In a hand-cranked music box, this upright closes the right side of an open frame, 120 mm high and 70 mm deep, and carries the crankshaft's thrust bearing and the fixed axle of a belt pulley. Measured from the table and the middle of the depth, the bearing is centred 73 mm up, is 14 mm across and 4.5 mm wide, and has a 15.5 x 0.8 mm flange that rests on the outer face, while a turning 13.2 mm hub enters the same opening 4 mm deep from inside; the axle's 7.9 mm end sits 33 mm up and 18 mm to the back, 6 mm deep from the inner face. Floor and top boards are 8 mm thick with 45° ends, each bored square to the mitre, 4.3 mm deep, for two 3 x 8 mm dowels that enter 22 mm to either side of the middle of the depth and 2.5 mm from the board's inner face, the bearing takes up to 39 N sideways, the belt pulls the axle with about 4 N, and we need 1,500 a year.

The floor and top boards settle the thickness and the mitred ends: 8 mm walnut, sawn from planed strip with the grain upright. Two 3 mm dowels reinforce each mitre.

The bearing's seat is a plain 14.2 mm hole right through. It gives the bearing 0.2 mm for glue and the turning hub 0.5 mm all round, so one routed diameter serves both. The flange stops the bearing at the outer face. At 39 N the 3.7 mm of bearing inside the wood presses with 39 / (14 x 3.7) = 0.75 MPa, which is light for walnut.

The axle's socket is 8 mm across and blind. Its 6 mm depth sets how far the axle stands out, and the 2 mm left behind it keeps the outer face whole. Both are routed from the inner face in one setting, which holds the pulley's distance from the shaft. Glue faces stay free of oil.

The model, in FreeCAD:

```python
"""Right wall: x runs down from mid-height, y to the back from the middle of the depth, z outward from the inner face."""

from math import radians, tan
import FreeCAD as App
import Part
from FreeCAD import Vector

GLUE = 0.1  # play of a glued peg
HEIGHT = 120
DEPTH = 70
BOARD = 8
BOARD_R = 0.8
DOWEL_D = 3
DOWEL_HOLE = 4.3
DOWEL_BORE = DOWEL_D + GLUE  # dowel is used as it is sold
MITRE_DOWEL_Y = 22
MITRE_DOWEL_IN = 2.5
PLINTH_T = 6
SEAT_D = 14.2
SHAFT_Z = 73
SPIGOT_D = 8
SPIGOT_HOLE = 6
MOVEMENT = Vector(-9, 18, BOARD + PLINTH_T)
WORM_Z = 19
WORM_AT = MOVEMENT + Vector(0, 0, WORM_Z)


def drill(origin, direction, diameter, depth):
    """A blind hole with the drill's point, from the origin along the direction."""
    point = diameter / 2 / tan(radians(59))
    axis = Vector(direction).normalize()
    bore = Part.makeCylinder(diameter / 2, depth, origin, axis)
    tip = Part.makeCone(diameter / 2, 0, point, origin + axis * depth, axis)
    return bore.fuse(tip)


def mitre_holes(length):
    """The origins and directions of the four dowel holes in a board's mitres, into the wood."""
    return [(Vector(s * (length / 2 - BOARD + MITRE_DOWEL_IN), y, MITRE_DOWEL_IN),
             Vector(-s, 0, 1))
            for s in (-1, 1) for y in (-MITRE_DOWEL_Y, MITRE_DOWEL_Y)]


def board(length):
    """A mitred board along x, its inner face at z = 0."""
    profile = Part.makePolygon([
        Vector(-length / 2 + BOARD, -DEPTH, 0), Vector(length / 2 - BOARD, -DEPTH, 0),
        Vector(length / 2, -DEPTH, BOARD), Vector(-length / 2, -DEPTH, BOARD),
        Vector(-length / 2 + BOARD, -DEPTH, 0),
    ])
    mitred = Part.Face(profile).extrude(Vector(0, 2 * DEPTH, 0))
    part = Part.makeBox(length, DEPTH, BOARD, Vector(-length / 2, -DEPTH / 2, 0))
    long_edges = [e for e in part.Edges if abs(e.tangentAt(e.FirstParameter).x) > 0.99]
    part = part.makeFillet(BOARD_R, long_edges).common(mitred)
    for origin, direction in mitre_holes(length):
        part = part.cut(drill(origin, direction, DOWEL_BORE, DOWEL_HOLE))
    return part


seat = Part.makeCylinder(SEAT_D / 2, 2 * BOARD, Vector(HEIGHT / 2 - SHAFT_Z, 0, -BOARD))
spigot = Part.makeCylinder(SPIGOT_D / 2, SPIGOT_HOLE, Vector(HEIGHT / 2 - WORM_AT.z, WORM_AT.y, 0))

result = board(HEIGHT).cut(seat).cut(spigot).removeSplitter()
Part.show(result)
```
